Design the gear on the shaft of a small brushless motor. It turns at up to 14,100 rpm, gives at most 0.07 N m (0.2 N m in a jam, from its rotor's inertia), and drives three planets of 21 teeth, module 0.3, 20° pressure angle, on a 5.85 mm centre distance. The motor's shaft end is 3 mm across with a flat 0.5 mm deep, and is 6 mm long from its shoulder. The planets' teeth lie from 1.6 to 6.2 mm ahead of that shoulder, and a rotating carrier passes 6.5 mm ahead of it. The gears run in grease, for a million screws between overhauls. 200 a year are wanted.

The centre distance fixes the teeth: 2 × 5.85 / 0.3 - 21 = 18, so the gear is 6 mm over its tips. Each planet takes only 70 / 2.7 / 3 = 9 N, or some 25 N in a jam, but this gear makes the most turns of all, so wear decides. It is hobbed from 16MnCr5 and case hardened.

The root is 4.65 mm across and the bore 3.04 mm, which leaves 0.8 mm of wall. That is too thin for a keyway or a set screw. The bore is broached with a flat instead, which carries the torque, and retaining compound in the 0.04 mm of play keeps the gear on the shaft.

It is 6 mm wide, as long as the shaft end. That covers 4.4 of the planets' 4.6 mm and stays 0.5 mm short of the carrier, to allow for the tolerance of the shaft's length. Both mouths of the bore are chamfered to 3.6 mm. Pushed home, the gear would slip 0.3 mm over the shaft's shoulder and cover only 4.1 mm, so it is bonded with its front end flush with the shaft's tip.

The model, in CadQuery:

```python
"""Motor pinion. z runs from its front end, next to the carrier, to the shaft's shoulder at z = 6."""

import math
import cadquery as cq

GLUE_PLAY = 0.04
LEAD_IN = 0.3
BACKLASH = 0.02  # taken off each tooth
MODULE = 0.3
SUN_TEETH = 18
SUN_D = MODULE * (SUN_TEETH + 2)
MOTOR_SHAFT_D = 3
MOTOR_FLAT = 0.5  # depth of the shaft's flat, which drives the pinion; retaining compound keeps it on
PINION_W = 6
PINION_PILOT_D, PINION_MOUTH_D = 2, MOTOR_SHAFT_D + 2 * LEAD_IN


def flank(module, teeth, inner, outer, thinner):
    """Radii and half angles along the 20 degree involute of one tooth."""
    pressure = math.radians(20)
    base = module * teeth / 2 * math.cos(pressure)
    half = (math.pi * module / 2 - thinner) / (module * teeth) + math.tan(pressure) - pressure
    first, last = (math.sqrt(max(r / base, 1) ** 2 - 1) for r in (inner, outer))
    rolls = [first + (last - first) * k for k in (0, 0.4, 0.65, 0.85, 1)]
    return [(base * math.hypot(1, roll), half - roll + math.atan(roll)) for roll in rolls]


def polar(r, angle):
    return r * math.cos(angle), r * math.sin(angle)


def tooth_gaps(module, teeth, width):
    """The gaps of a spur gear that has a tooth on +x."""
    root, half_pitch = module * (teeth / 2 - 1.25), math.pi / teeth
    side = [(r, half_pitch - a) for r, a in flank(module, teeth, root, module * (teeth / 2 + 1.1), BACKLASH)]
    upper, lower = ([polar(r, way * a) for r, a in side] for way in (1, -1))
    foot = [polar(root, way * side[0][1]) for way in (1, -1)]
    gap = (
        cq.Workplane("XY")
        .moveTo(*foot[0])
        .lineTo(*upper[0])
        .spline(upper[1:], includeCurrent=True)
        .threePointArc((side[-1][0], 0), lower[-1])
        .spline(lower[-2::-1], includeCurrent=True)
        .lineTo(*foot[1])
        .threePointArc((root, 0), foot[0])
        .close()
        .extrude(width)
        .val()
    )
    return cq.Workplane("XY").polarArray(0, 180 / teeth, 360, teeth).eachpoint(lambda loc: gap.moved(loc))


def flatted_shaft(length, play=0):
    """The motor's shaft end, with its flat toward +x."""
    r = (MOTOR_SHAFT_D + play) / 2
    flat = r - MOTOR_FLAT
    half_width = math.sqrt(r**2 - flat**2)
    return (
        cq.Workplane("XY")
        .moveTo(flat, -half_width)
        .threePointArc((-r, 0), (flat, half_width))
        .close()
        .extrude(length)
    )


gear = (
    cq.Workplane("XY")
    .circle(SUN_D / 2)
    .circle(PINION_PILOT_D / 2)
    .extrude(PINION_W)
    .edges(cq.selectors.RadiusNthSelector(0))
    .chamfer((PINION_MOUTH_D - PINION_PILOT_D) / 2)
    .cut(flatted_shaft(PINION_W, GLUE_PLAY))
    .cut(tooth_gaps(MODULE, SUN_TEETH, PINION_W))
)

result = gear
```
